Lab staff choose between two apertures, for 96 and for 384 wells, by pressing a dial down 1 mm and turning it 90°. This job is the knob they hold, 200 a year.

Datum: the shaft's axis, on the flat top of the read head. The shaft is 6 mm across and ends 20 mm up. A coil spring round it, 9 mm outside and 15 mm long when free, stands on the head and lifts the dial. It must be 10.5 mm long at rest, and the press must end at 1 mm. The user feels 6 to 8 N when pressing and 10 N mm when turning.

A wall of the head stands 18 mm from the axis, on the detector's side, and fingers have to fit between. Staff must see which aperture is set; going from 96 to 384 wells is an anticlockwise turn, seen from above. Hands may be wet with ethanol.

The knob does three jobs: grip, spring seat and stop. It is a round part, so I turn it from 6061-T6 bar, drill the cross hole and the marks afterwards, and anodise it black.

At 20 mm across, the turn takes 10 / 10 = 1 N at the fingers and leaves them 8 mm to the wall. A fingertip is about 15 mm thick, so a knob that ended flush with the shaft would miss the need for fingers to fit between by 7 mm, and even one as slim as the spring's pocket would miss it. I therefore carry the knob up past the wall, which is 21 mm tall, and past the detector's foot on top of it, which ends 35 mm above the head's flat top. Higher up only the detector's tube stands beside the knob, 30.5 mm from the axis, and fingers have 30.5 - 10 = 20.5 mm. The knob is 50 mm tall and sits 1 mm above the head, so its top 16 mm are there to hold, or 15 mm when pressed. The reader's closed cover is still 28 mm above it. When pressed, its rim meets the head after exactly that 1 mm.

The spring hides in a pocket 10 mm wide and 9.5 mm deep, which with the 1 mm gap gives its 10.5 mm. Above the pocket a 6.05 mm bore runs to the top. Its first 9.5 mm fit the shaft, which ends there, and an M3 set screw holds it.

Two round marks are sunk 0.5 mm into the top, a quarter turn apart: 3.5 mm for 96 wells, 2 mm for 384. The one toward the detector shows the setting.

The model, in build123d:

```python
"""Dial knob. Its origin is on the axis at the knob's underside, at rest 1 mm above the head; +X points to the detector when 96 wells are set."""

from build123d import *

DIAL_TURN = 90
KNOB_D, KNOB_H, KNOB_BORE, KNOB_SEAT, KNOB_SCREW_Z = 20, 50, 6.05, (10, 9.5), 14.5  # held above the detector's foot, where fingers fit
LOW, HIGH = (Align.CENTER, Align.CENTER, Align.MIN), (Align.CENTER, Align.CENTER, Align.MAX)
CUT = Mode.SUBTRACT
X = Vector(1, 0, 0)


def facing(x, y, z, way, across=None):
    return Plane(origin=(x, y, z), x_dir=across, z_dir=way).location


def bore(d, depth):
    Cylinder(d / 2, depth, align=HIGH, mode=CUT)


def turned(*outline):
    with BuildPart() as piece:
        with BuildSketch(Plane.XZ):
            Polygon(*outline, align=None)
        revolve(axis=Axis.Z)
    return piece.part


def sleeve(outer, inner, length):
    return turned((inner / 2, 0), (outer / 2, 0), (outer / 2, length), (inner / 2, length))


with BuildPart() as knob:
    add(sleeve(KNOB_D, KNOB_BORE, KNOB_H))
    chamfer(knob.faces().sort_by(Axis.Z)[-1].outer_wire().edges(), 1)
    Cylinder(KNOB_SEAT[0] / 2, KNOB_SEAT[1], align=LOW, mode=CUT)
    for turn, d in zip((0, -DIAL_TURN), (3.5, 2)):  # large circle for 96 wells, small one for 384
        with Locations(Rot(0, 0, turn) * Pos(6, 0, KNOB_H)):
            bore(d, 0.5)
    with Locations(facing(-KNOB_D / 2, 0, KNOB_SCREW_Z, -X)):
        bore(3, KNOB_D / 2)

result = knob.part
```
